The lower joint of the link that carries a felling head needs a housing for its bearings. A 35 mm pin runs through it, held by lugs whose inner faces are 84 mm apart. Two bronze bushes are pressed in, one from each end: 42 mm outside, 35 mm long, each with a 3 mm flange that stays outside. About 1 mm of float is wanted at each end. The housing is welded into the link's two 10 mm side plates, whose outer faces are 76 mm apart and which end 44 mm from the pin's axis. The pull is 33 kN with jerks, and the head swings 60° each way. One M6 grease nipple has to serve both bushes. Sixty a year, used in mud and snow.

84 mm between the lugs, less two flanges and the float, leaves 76 mm, which also brings the ends level with the link's side plates for welding. The part is a piece of S355 tube, 56 mm outside, sawn to that length.

The bore is finished to 42 mm after welding, because the heat would pull the seats out of round and out of line. It runs straight through, as two 35 mm bushes nearly fill it, and one pass makes both seats true to each other. The wall is then 7 mm, and the side plates keep 16 mm of steel round the tube.

The bushes leave a 6 mm gap in the middle. The nipple's hole opens into it, so grease spreads round the pin and out through both bushes. Chamfers of 0.5 mm at the ends start the bushes squarely.

The part in CadQuery (millimetres):

```python
"""Link boss."""

import cadquery as cq

LEAD_IN = 0.5  # chamfer at the mouth of a reamed hole
POST_BUSH = (35, 42, 35, 56)
LINK_W = 76
LINK_TUBE_D = 56
LINK_TUBE_WALL = 8

seat = POST_BUSH[1]

# tube with a seat for the bushes right through
tube = (
    cq.Workplane("XY")
    .circle(LINK_TUBE_D / 2)
    .circle(seat / 2)
    .extrude(LINK_W)
    .faces("|Z")
    .edges(cq.selectors.RadiusNthSelector(0))
    .chamfer(LEAD_IN)
)

# grease hole, toward +x
grease = (
    cq.Workplane("YZ", origin=(LINK_TUBE_D / 2, 0, LINK_W / 2))
    .circle(6 / 2)
    .extrude(-(LINK_TUBE_WALL + 2))
)

result = tube.cut(grease)
```
